- Takes the push of a gas strut into the outer rib of an aircraft's cargo lid.
- Datum, lid shut: y aft from the wing's leading edge, z up from the ground.
- The rib is a flat upright web of 1 mm sheet with a free outer face. Its lower edge falls from (712, 1190) to (2333, 936).
- The lid's skin lies above, its outer face at z = 1250 at y = 717, 1224 at 960 and 1165 at 1300.
- The strut's M6 pivot is at (943, 1200), and the strut's centre is 13 outboard of this part's outer face.
- Load: 250 N at all times, parallel to the rib.
- 96 a year; left and right are wanted alike.

The strut pushes beside the rib, not in its plane, so it twists the sheet as well as loading it. In 1 mm sheet of this depth, 250 N at about 13.5 mm would give about 340 MPa, over the yield of 6061-T6.

I back the rib with a 4 mm plate of the same alloy. It is about 60 mm deep at the pivot, so the same twist costs it only some 27 MPa.

The plate runs from about y = 717 to 1300, much further than the pivot needs. Four 4.8 mm rivets, two ahead of the pivot and two well behind, hand the load to the rib over 525 mm. The outline follows the rib, 9 mm under the skin's outer face and 3 mm above the rib's lower edge. With no bends or countersinks, the laser-cut plate can be turned over for the other side.

CAD program (CadQuery, mm):

```python
"""Lid arm. On an outer rib, where the gas strut pushes."""

import math
import cadquery as cq

FRAME = 1.0
BEND = 3  # inside radius of a bend, in thicknesses
BIG_RIVET = 4.8
RIVET_PLAY = 0.1
CLEAR = {3: 3.4, 4: 4.5, 5: 5.5, 6: 6.6, 8: 9, 10: 11, 12: 13}
FIREWALL_Y = -400
TOP = [(FIREWALL_Y, 1192), (-120, 1250, 1300), (90, 1276, 1100), (400, 1279, 1100), (960, 1228, 4000), (2480, 945)]
LID_HINGE_Y = 693
LID_BEAM = (2345, 2395)
LID_ARM = 4
LID_ARM_RIVETS = [(745, 1215), (850, 1200), (1180, 1150), (1270, 1135)]
STAY_HEAD = (943, 1200)
DEPTH = 9  # of the arm's upper edge under the lid's top
CORNER = 6


def right_of(a, b):
    """The unit vector to the right of the way from a to b."""
    return cq.Vector(b[1] - a[1], a[0] - b[0]).normalized()


def flat_at(corners, k, y, depth=0.0):
    """The point at y on the k-th straight of a (y, z) outline, at that depth under it."""
    (y0, z0), (y1, z1) = corners[k][:2], corners[k + 1][:2]
    point = cq.Vector(y, z0 + (z1 - z0) * (y - y0) / (y1 - y0)) + right_of(corners[k], corners[k + 1]) * depth
    return point.x, point.y


def setback(gauge):
    """How far a web's edge lies inside the outer face of its flange."""
    return (BEND + 1) * gauge + 1


LID_RIB_START, LID_RIB_END = LID_HINGE_Y + 24, LID_BEAM[0] - setback(FRAME)
LID_TOE, LID_HEEL = flat_at(TOP, 4, LID_RIB_END, 36), flat_at(TOP, 3, LID_RIB_START, 60)  # the lower edge of the lid's ribs

# the corners of the arm
upper_front = flat_at(TOP, 3, LID_RIB_START + 5, DEPTH)
upper_rear = flat_at(TOP, 4, 1300, DEPTH)
lower_rear = flat_at([LID_TOE, LID_HEEL], 0, 1290, 3)
lower_front = flat_at([LID_TOE, LID_HEEL], 0, LID_RIB_START, 3)

# the long curve of the upper edge, parallel to the lid's top
p, q = right_of(TOP[3], TOP[4]), right_of(TOP[4], TOP[5])
peak = cq.Vector(*TOP[4][:2]) + (p + q) * (DEPTH / (1 + p.dot(q)))
reach = (TOP[4][2] - DEPTH) * math.tan(p.getAngle(q) / 2)
curve_start = peak + (cq.Vector(*upper_front) - peak).normalized() * reach
curve_end = peak + (cq.Vector(*upper_rear) - peak).normalized() * reach

result = (
    cq.Workplane("YZ")
    .moveTo(*upper_front)
    .lineTo(curve_start.x, curve_start.y)
    .tangentArcPoint((curve_end.x, curve_end.y), relative=False)
    .lineTo(*upper_rear)
    .lineTo(*lower_rear)
    .lineTo(*lower_front)
    .close()
    .extrude(LID_ARM)
    # the four outer corners, not the ends of the long curve
    .edges("|X")
    .filter(lambda e: not 740 < e.Center().y < 1250)
    .fillet(CORNER)
    .pushPoints([STAY_HEAD])
    .circle(CLEAR[6] / 2)
    .cutBlind(LID_ARM)
    .pushPoints(LID_ARM_RIVETS)
    .circle((BIG_RIVET + RIVET_PLAY) / 2)
    .cutBlind(LID_ARM)
)
```
